- Carries the switchgear in a sealed control box, 40 a year.
- Box: inside 1108 × 360 mm, 3 mm floor. Four M6 bolts pass through it into ledges. No other hole may pierce it.
- Places from the box's centre (x, y), with screw pitch:
  - ledge bolts: x ±350, y −127 and 166
  - servo drives: x 60, y ±43 and ±129; 136 along x
  - bus block: 235, 0; 320 along y
  - fuses: 455, −153 and 455, 51; 130 along x
  - contactor: 440, 142; 104 along x
  - precharge unit: 320, 55; 66 along x
  - converter: 440, −52; 166 along x
  - rail: −250, 55; 440 along x
  - circuit board: −150, −70; six M4 at x 0 and ±74, y ±44
  - lid spacers: x ±160 and ±538, y ±165; M6, 5 mm studs
- Units have M5 screws reaching 5 mm below their feet.
- Load: about 8 kg, driving shocks, 154 W of heat.

Every unit could be screwed to the box itself, but each screw would be a leak. A separate plate keeps the floor down to four bolt holes, and the whole set can be wired on the bench and lowered in.

The thickness follows from the screws. They reach 5 mm below the units' feet, and so do the spacers' studs. In a 6 mm plate they find 5 mm of thread and end 1 mm short of the back, so the plate lies flat on the box's floor and passes heat into it.

It measures 1096 × 350, which leaves 6 mm at each end and 5 mm at each side, enough to clear the bends. The corners have a radius of 6.

S235 is laser-cut, then drilled and tapped in a jig: 22 holes M5, six M4 and eight M6, with four 6.6 mm holes for the ledge bolts. It is zinc plated, because paint would clog 36 threads and insulate the units' feet from earth.

The part in CadQuery (millimetres):

```python
"""Mounting plate. The box's centre is at x = 0, y = 860 (BOX_Y); the plate's back lies on z = 0."""

import cadquery as cq

LENGTH = 2200
SKIN = 8
OUT_Y = LENGTH / 2
IN_Y = OUT_Y - SKIN
PARTITION_Y = 655
CROSS_T = 12
LEDGE_HOLE = (350, 66)
MOUNTING_PLATE, MOUNTING_T = (1096, 350), 6
BOX_Y = 860
LID_SCREWS = [(s * x, t * 165) for x in (160, 538) for s in (-1, 1) for t in (-1, 1)]
GLAND_ROWS = {1: dict(plus=20, pump=20, minus=20, right_motor=20, left_motor=20, rear_right_motor=20, charge_plus=16, charge_minus=16, isolator_in=20, isolator_out=20),
              -1: dict(well=16, right_encoder=16, left_encoder=16, front=16, screen=16, stop=16, rear_right_encoder=16, rear_left_encoder=16, rear_left_motor=20, tow=16, rear=16, antenna=12)}
GLAND_PITCH = {1: 34, -1: 28}
GLANDS = {name: (side, BOX_Y + GLAND_PITCH[side] * (k - (len(row) - 1) / 2), d) for side, row in GLAND_ROWS.items() for k, (name, d) in enumerate(row.items())}
BOX_UNITS = dict(drive=([(60, y) for y in (731, 817, 903, 989)], (136, 0)), bus=([(235, BOX_Y)], (0, 320)), fuse=([(455, GLANDS["plus"][1])], (130, 0)),
                 charge=([(455, GLANDS["charge_plus"][1])], (130, 0)), contactor=([(440, 1002)], (104, 0)), precharge=([(320, 915)], (66, 0)), converter=([(440, 808)], (166, 0)),
                 rail=([(-250, 915)], (440, 0)))
BOARD = (160, 100)
BOARD_AT = (-150, 790)
BOARD_HOLES = [(s * (BOARD[0] / 2 - 6), t * (BOARD[1] / 2 - 6)) for s in (-1, 0, 1) for t in (-1, 1)]
CLEAR = {4: 4.5, 5: 5.5, 6: 6.6, 8: 9, 10: 11, 12: 13.5, 16: 17.5, 24: 26}


def about(centre, points):
    return [(centre[0] + x, centre[1] + y) for x, y in points]


def pair(centre, dx, dy=0):
    return about(centre, [(-dx / 2, -dy / 2), (dx / 2, dy / 2)])


BOX_BOLTS = [(s * LEDGE_HOLE[0], y) for s in (-1, 1) for y in (PARTITION_Y + CROSS_T + LEDGE_HOLE[1], IN_Y - LEDGE_HOLE[1])]
UNIT_SCREWS = {name: [p for at in places for p in pair(at, *pitch)] for name, (places, pitch) in BOX_UNITS.items()}


def make_mounting_plate():
    return (
        cq.Workplane("XY")
        .center(0, BOX_Y)
        .rect(*MOUNTING_PLATE)
        .extrude(MOUNTING_T)
        .edges("|Z")
        .fillet(6)
        .faces(">Z")
        .workplane(origin=(0, 0, 0))
        .pushPoints(BOX_BOLTS)
        .hole(CLEAR[6])
        .faces(">Z")
        .workplane(origin=(0, 0, 0))
        .pushPoints(sum(UNIT_SCREWS.values(), []))
        .hole(5)
        .faces(">Z")
        .workplane(origin=(0, 0, 0))
        .pushPoints(about(BOARD_AT, BOARD_HOLES))
        .hole(4)
        .faces(">Z")
        .workplane(origin=(0, 0, 0))
        .pushPoints(about((0, BOX_Y), LID_SCREWS))
        .hole(6)
    )


result = make_mounting_plate()
```
